- Lets a small gas pump be taken off a buoy's instrument plate from above, together with its rubber mounts.
- Datum: centre of the pump's case, 32 x 30 mm.
- Four rubber mounts, 8 mm across, stand on this part at (±12.5, ±11.5). M3 button screws enter them from below, with heads 5.7 mm wide and 1.65 mm high.
- The instrument plate has a 33 x 31 mm window under the pump, and M3 studs at (±22, -10) that take nuts 5.5 mm across flats.
- Hoses of 6 mm leave the pump to both sides, above the line y = 0.
- The electronics box stands on posts, 80 mm above the instrument plate. It covers the pump from y = 7 on, and a plug on its wall hangs over the stud at (22, -10).
- Pump mass 88 g; it runs at 3,000 rpm.
- One per buoy, 50 buoys a year.

The mounts are screwed from below, where nobody can reach once the instrument plate is in the buoy. This small plate carries them, so that two nuts on top release the whole pump, once the electronics box above it is off.

It is a flat laser-cut blank of 2 mm 5052 aluminium, 54 x 34 mm with 3 mm corners. It overlaps the window by 10.5 mm at each end, where the studs are, and by 1.5 mm along the sides. The screw heads hang freely in the window, so the plate lies flat.

All six holes are 3.4 mm, clearance for M3. The two for the studs lie on the line y = -10, so their nuts stay out from under the pump's own hoses and a socket reaches them from above, once the box is off and the soft sample hose is pushed aside at one of them. The nuts also clear the mounts by over 2 mm. The rubber doesn't keep the pump's 50 Hz shake from the plate: at 10 N/mm or more for each mount, 88 g on four of them swings up and down at 107 Hz or more. Sideways the rubber is only about a third as stiff, which makes about 62 Hz, and less as the pump rocks. That is near its own 50 Hz and may make the shake worse, so the first pump is run on its plate, and gets harder mounts of the same size if it rocks hard. The plate needs no ribs all the same. Ten times the pump's weight, 8.6 N midway between the studs, which are 44 mm apart, bends it with 95 N mm. That is about 5 MPa across two mount holes, and even soft 5052 bears 65 MPa.

The model, in CadQuery:

```python
"""Pump plate."""

import cadquery as cq

CLEAR = {3: 3.4, 4: 4.5, 5: 5.5, 6: 6.6}
UNIT_EAR_T = 2
PUMP_SCREWS = [(x * 12.5, y * 11.5) for x in (-1, 1) for y in (-1, 1)]
PUMP_PLATE = (54, 34, UNIT_EAR_T)
PUMP_PLATE_HOLES = [(-22, -10), (22, -10)]

plate = (
    cq.Workplane("XY")
    .box(*PUMP_PLATE, centered=(True, True, False))
    .edges("|Z")
    .fillet(3)
    .faces(">Z")
    .workplane(origin=(0, 0, PUMP_PLATE[2]))
    .pushPoints(PUMP_SCREWS + PUMP_PLATE_HOLES)
    .hole(CLEAR[3])
)

result = plate
```
